- Job: make a friction disc turn with a servo motor's shaft while the disc stays free to slide along it. The brake holds 4.1 N m in both directions.
- Datum: a shaft shoulder of 22 mm diameter that faces rearward. Behind it the seat is 20.03 mm in diameter and 9 mm long.
- The disc lies from 4.6 to 8.6 mm behind the shoulder; its middle is 0.3 thinner on each face. Its opening is cut to suit this part, with 0.08 mm of play in all. It is slid on from the rear.
- A fixed plate with a 32 mm bore surrounds the place from 1.8 to 4.6 mm.
- An armature that doesn't turn, with a 22 mm bore, begins at 8.6 mm. The hub may not touch it.
- The disc may rock by no more than 0.5 degree each way.
- Dry, up to 120 °C, 6000 rpm with the brake released.
- 30,000 pieces a year.

A hexagon carries the torque on six flats and lets the disc slide. A spline would spread the load over more flanks, but a hexagon is simpler to broach in the disc. At 25 mm across flats its rounded corners reach 28.6 mm, which clears the 32 mm bore by 1.7 all round. The play of 0.04 a side, over flats that reach 6.6 mm from their middle, lets the disc rock by 0.35 degree.

The outline is the same along almost the whole length, so the hub is pressed and sintered, and only its bore is ground. At 20.00 mm it is pressed on the seat with 0.03 of grip, and needs no key in a wall of 2.5 mm.

It is 8 mm long and ends 0.6 short of the armature. The disc has 2.6 mm of full hexagon to bear on. A 0.5 mm lead-in at the rear guides it on, and begins with a flat land, so that the pressing punch has no feather edge.

CAD program (CadQuery, mm):

```python
"""Brake hub. ."""

import math

import cadquery as cq

LEAD_IN = 0.5
HUB_SEAT = 20
HUB_AF = 25
HUB_CORNER = 1
HUB_LONG = 8


def hexagon(flats, corner, z=0):
    return (
        cq.Workplane("XY", origin=(0, 0, z))
        .polygon(6, (flats - 2 * corner) / math.cos(math.pi / 6))
        .offset2D(corner)
    )


def hub_blank():
    """A hexagon whose lead-in ends in a land, so that the punch has no feather edge."""
    body = hexagon(HUB_AF, HUB_CORNER).extrude(HUB_LONG - LEAD_IN)
    lead_in = hexagon(HUB_AF - 0.4, HUB_CORNER - 0.2, HUB_LONG - LEAD_IN).extrude(LEAD_IN, taper=45)
    return body.union(lead_in)


hub = hub_blank().cut(cq.Workplane("XY").circle(HUB_SEAT / 2).extrude(HUB_LONG))

result = hub
```
